We need the upper case of a drone battery that is pushed up into the body and released by finger and thumb. Millimetres; x right, y forward, z up from its joint with the lower case.

- Body: bay x ±25.5, y −35.6 to 21.6; deck at z 20.6. On each side a ledge, y −3.3 to 5.3, has its inner edge at x ±25.45, its top at z 7.3 and its underside at z 6.2. Below it the flank is open, y −4 to 6.
- Lower case: 1.3 rim, x ±25.25, welded to this one by ultrasound. Its walls, with their inner faces at x ±21.8 and their tops at z 18.3, stop anything moving inward at x ±22.8.
- Cells: top at z 15.3, flat to x ±19.5, swelling there by up to 2.7.
- Protection board: 30 × 23 × 0.8 about (0, 1), top at z 19.9. Leads rise ahead of it at x ±11.8 and behind it from x 5 to 12.

The pack and the foam that presses on it push down with 12 N in a hard landing. A faulty cell must not ignite the case. 60,000 a year.

The latches decide this piece. Moulding them into the side walls saves springs and pins, and PC-ABS V0 bends enough and goes out by itself after a small flame. A cell in full fire still sets it alight, so that need is missed; the pack must carry a warning to charge it only under watch and on a base that can't burn. A slide on each side of the mould forms latch, hook and button.

Each latch is a tongue 22 mm wide, free on three sides. Its hook lies 10.7 mm below the root and overlaps the ledge by 0.85 mm. Letting go strains the root by at most 1.5 × 1.3 × 0.85 / 10.7² = 1.4 %, and pressing on to the stop by 1.5 × 1.3 × 1.5 / 12.2² = 2 %. The tongue thins from 1.3 to about 0.9 mm toward the hook, so that it bends evenly. Above the hook a slope pushes it aside as the pack goes in. The button's back is cut away, so the hook is free before the tongue meets its stop.

The lid is sunk to take the board flush, with slots for the leads. The bed's underside stays 2.7 mm above the cells. Two ribs under the lid prop the stop walls.

A flat rim would spread the ultrasound over its whole 1.3 width, and weld weakly and unevenly. So a pointed ridge runs along its middle, 0.4 high and 0.5 wide, broken only by the latches' slots. It melts in the weld, and spreads over the rim as a film of 0.5 × 0.4 / 2 / 1.3 = 0.08 mm.

The part in build123d (millimetres):

```python
"""Battery cover. The upper case with its two pinch latches, of which only the buttons show.

The joint with the lower case, z 0 in the brief, lies at z 36.4 here.
"""

from build123d import *

DRAFT = 1
BOARD_R = 2
BAY_HALF, BAY_FRONT, BAY_BACK, BAY_R, BAY_GAP = 25.5, 21.6, -35.6, 3, 0.25
BATTERY_SPLIT, BATTERY_TOP, BATTERY_WALL = 36.4, 56.3, 1.3
CELL_SIZE = (43, 52, 9.5)
PLUG_Y = 7.5
PACK_BOARD, PACK_T = (-15, 15, PLUG_Y - 18, PLUG_Y + 5), 0.8
PACK_Z = BATTERY_TOP - PACK_T
TAB_SLOT = 1.2
CELL_TABS, THERMISTOR_PADS = [(11.8, PLUG_Y + 1), (12, PLUG_Y - 16), (-11.8, PLUG_Y + 1)], [(5, PLUG_Y - 16.4), (7, PLUG_Y - 16.4)]  # plus, middle and minus
LATCH_Y, LATCH_END, BUTTON_OUT, BUTTON_W, LEDGE_Z, LEDGE_T, HOOK = 1, 37.6, 28.8, 8, 42.6, 1.1, 0.85
LATCH_W, LATCH_WING, LEDGE_X, LATCH_ROOT, LATCH_THIN, LATCH_RELIEF = 22, 42.2, 25.45, 54.4, 0.9, 0.3
GUARD_X = CELL_SIZE[0] / 2 + 0.1
GUARD_TOP = 54.7
RIDGE_W, RIDGE_HIGH, RIDGE_LEAN = 0.5, 0.4, 32  # the lean of its flanks brings them to a point


def block(x0, x1, y0, y1, z0, z1):
    return Solid.make_box(abs(x1 - x0), abs(y1 - y0), abs(z1 - z0), Plane((min(x0, x1), min(y0, y1), min(z0, z1))))


def prism(points, z0, z1, draft=DRAFT, r=0):
    """An outline at z0, with corners of radius r, that narrows toward z1."""
    face = Face(Wire.make_polygon([(x, y, z0) for x, y in points]))
    face = face.fillet_2d(r, face.vertices()) if r else face
    face = face if face.normal_at().Z * (z1 - z0) > 0 else -face
    way = Vector(0, 0, z1 - z0)
    return Solid.extrude_taper(face, way, draft) if draft else Solid.extrude(face, way)


def pad(x0, x1, y0, y1, z0, z1, draft=DRAFT, r=0):
    return prism([(x0, y0), (x1, y0), (x1, y1), (x0, y1)], z0, z1, draft, r)


def sides(solid):
    """A feature of the right side, and its image on the left."""
    return [solid, solid.mirror(Plane.YZ)]


def bay(z0, z1, inset=0.0, draft=DRAFT):
    return pad(-BAY_HALF + inset, BAY_HALF - inset, BAY_BACK + inset, BAY_FRONT - inset, z0, z1, draft, BAY_R - inset)


def weld_ridge():
    """A pointed ridge under the middle of the rim, which melts in the weld."""
    inset = BAY_GAP + (BATTERY_WALL - RIDGE_W) / 2
    inside = bay(BATTERY_SPLIT - 2 * RIDGE_HIGH, BATTERY_SPLIT + RIDGE_HIGH, inset, RIDGE_LEAN)
    return bay(BATTERY_SPLIT, BATTERY_SPLIT - 1.5 * RIDGE_HIGH, inset, RIDGE_LEAN).cut(inside).solid()


def pack_outline(z0, z1, across, along, draft=DRAFT):
    """The protection board's outline, grown across and along the craft."""
    x0, x1, y0, y1 = PACK_BOARD
    return pad(x0 - across, x1 + across, y0 - along, y1 + along, z0, z1, draft, BOARD_R + min(across, 0.1))


def tab_slots():
    """The cells' tabs come up ahead of the protection board, the middle tap and the thermistor's leads behind it."""
    _, _, rear, front = PACK_BOARD
    (plus, _), (middle, _), _ = CELL_TABS
    return [*sides(block(plus - 2.3, plus + 1.4, front, front + TAB_SLOT, PACK_Z - 2, BATTERY_TOP)), block(THERMISTOR_PADS[0][0] - 1, middle + 1, rear - TAB_SLOT, rear, PACK_Z - 2, BATTERY_TOP)]


face, ledge = BAY_HALF - BAY_GAP, LEDGE_Z + LEDGE_T
with BuildPart() as p:
    add(bay(BATTERY_SPLIT, BATTERY_TOP, BAY_GAP, 0.6))
    chamfer(p.faces().sort_by(Axis.Z)[-1].edges(), 0.5)
    add(bay(BATTERY_SPLIT, BATTERY_TOP - BATTERY_WALL, BAY_GAP + BATTERY_WALL, 0.6), mode=Mode.SUBTRACT)
    add(weld_ridge())  # before the latches' slots, which cut it too
    with BuildSketch(Plane.XZ.offset(-LATCH_Y)) as catch:
        Polygon((face - 0.5, ledge), (LEDGE_X + HOOK, ledge), (LEDGE_X + HOOK, ledge + 0.5), (face - 0.5, ledge + 3.8), align=None)
        with Locations(((face - 0.5 + BUTTON_OUT) / 2, (LATCH_END + LEDGE_Z - 0.4) / 2)):
            Rectangle(BUTTON_OUT - face + 0.5, LEDGE_Z - 0.4 - LATCH_END)
        chamfer(catch.vertices().group_by(Axis.X)[-1], 0.7)
        mirror(about=Plane.YZ)
    extrude(amount=BUTTON_W / 2, both=True)
    with BuildSketch(Plane.YZ) as slots:
        with Locations((LATCH_Y, BATTERY_SPLIT - 1)):
            Rectangle(LATCH_W + 2.4, LATCH_ROOT - BATTERY_SPLIT + 1.4, align=(Align.CENTER, Align.MIN))
        for wide, z in ((BUTTON_W, LATCH_END), (LATCH_W, LATCH_WING)):
            with Locations((LATCH_Y, z)):
                Rectangle(wide, 30, align=(Align.CENTER, Align.MIN), mode=Mode.SUBTRACT)
    extrude(amount=BUTTON_OUT + 1, both=True, mode=Mode.SUBTRACT)
    # the latches thin from root to hook, so that they bend evenly; the buttons' backs are cut away, so that the hooks are clear before the stops are met
    with BuildSketch(Plane.XZ.offset(-LATCH_Y)):
        Polygon((0, LATCH_END), (face + LATCH_RELIEF, LATCH_END), (face - LATCH_THIN, LATCH_WING), (face - LATCH_THIN - 0.1, ledge + 2.5), (face - BATTERY_WALL - 0.25, LATCH_ROOT), (0, LATCH_ROOT), align=None)
        mirror(about=Plane.YZ)
    extrude(amount=LATCH_W / 2 + 0.5, both=True, mode=Mode.SUBTRACT)
    # the protection board's bed in the lid, and ribs that prop the latches' stops
    add(pack_outline(BATTERY_TOP - 1, PACK_Z - 1.1, 1.3, 1.3 + TAB_SLOT, 10))
    add(sides(pad(GUARD_X - 1.2, GUARD_X + 0.2, LATCH_Y - LATCH_W / 2, LATCH_Y + LATCH_W / 2, BATTERY_TOP - 1, GUARD_TOP - 0.9, 6)))
    add([pack_outline(BATTERY_TOP, PACK_Z, 0.12, 0.12), *tab_slots()], mode=Mode.SUBTRACT)

result = p.part
```
